A drive shaft runs in a ball bearing near the side of a housing. The bearing's outer ring needs a stop on that side, with a little end play, and the opening needs a seat for a lid. Datum: the housing's side face and the shaft's axis.
- Housing: bore 80 mm, with four M6 threads, 13 deep, on a 96 mm circle.
- Bearing: 40 x 80 x 18, its outer face 7 mm inside the datum. Leave 0.1 to 0.2 mm of play, and touch only the outer ring, which begins at about 68 mm diameter.
- Shaft: ends level with the datum and carries a circlip 47 mm across.
- Lid: 115 mm across and 4 thick, with a 71.8 mm pilot 3 mm long. It shares the four screws.
- Axial load is small; it comes only from the belt's sideways drift.
- Indoors, 5 to 40 °C.
- 200 a year.

All the working faces are round about one axis, so the part is turned from 6061-T6, with spigot, shoulder and bore in one chucking. The length from shoulder to spigot end sets the play, and cutting both together keeps it true.

The spigot is 6.85 long, which leaves 0.15 mm to the bearing. It is 79.97 across, 0.03 under the bore, and has a 0.5 mm chamfer to lead it in.

The bore is 72. That passes the shaft's end and the circlip, centres the lid, and leaves an end face 3.5 mm wide inside the chamfer, which can touch only the bearing's outer ring.

The flange is 115 across to match the lid, and 16 thick. Four plain 6.6 mm holes let one set of M6 x 30 screws hold lid and flange together, with 10 mm in the housing's threads.

The part in CadQuery (millimetres):

```python
"""Bearing flange."""

import math
import cadquery as cq

THREAD = {4: (0.7, 3.3, 4.5, 7, 8, 3), 5: (0.8, 4.2, 5.5, 8.5, 10, 4), 6: (1, 5, 6.6, 10, 11, 5), 8: (1.25, 6.8, 9, 13, 14, 6), 10: (1.5, 8.5, 11, 16, 18, 8)}
LEAD_IN = 0.5
SLIP = 0.03  # play of a spigot, taken off the shaft
BODY_W = 140
SIDE = BODY_W / 2
DRIVE_BEARING, BEARING_X = (40, 80, 18), 45
CLIP_FACE = SIDE - BEARING_X - DRIVE_BEARING[2]
SPIGOT_D, SPIGOT_L, SPIGOT_BORE = DRIVE_BEARING[1] - SLIP, CLIP_FACE - 0.15, 72
BOSS_D = 115
BOSS_T = 16
BOSS_PCD = 96


def around(diameter, count=4, first=45):
    """Points on a bolt circle."""
    turns = [math.radians(first + 360 * i / count) for i in range(count)]
    return [(diameter / 2 * math.cos(t), diameter / 2 * math.sin(t)) for t in turns]


def half_section(contour):
    """The sketch of a round piece, from (diameter, z) corners, to revolve about z."""
    return cq.Workplane("XZ").polyline([(d / 2, z) for d, z in contour]).close()


c = LEAD_IN
flange = (
    half_section([(SPIGOT_BORE, -SPIGOT_L), (SPIGOT_D - 2 * c, -SPIGOT_L), (SPIGOT_D, c - SPIGOT_L), (SPIGOT_D, 0), (BOSS_D, 0), (BOSS_D, BOSS_T), (SPIGOT_BORE, BOSS_T)])
    .revolve(360, (0, 0, 0), (0, 1, 0))
    .faces(">Z")
    .workplane(origin=(0, 0, BOSS_T))
    .pushPoints(around(BOSS_PCD))
    .hole(THREAD[6][2])
)

result = flange
```
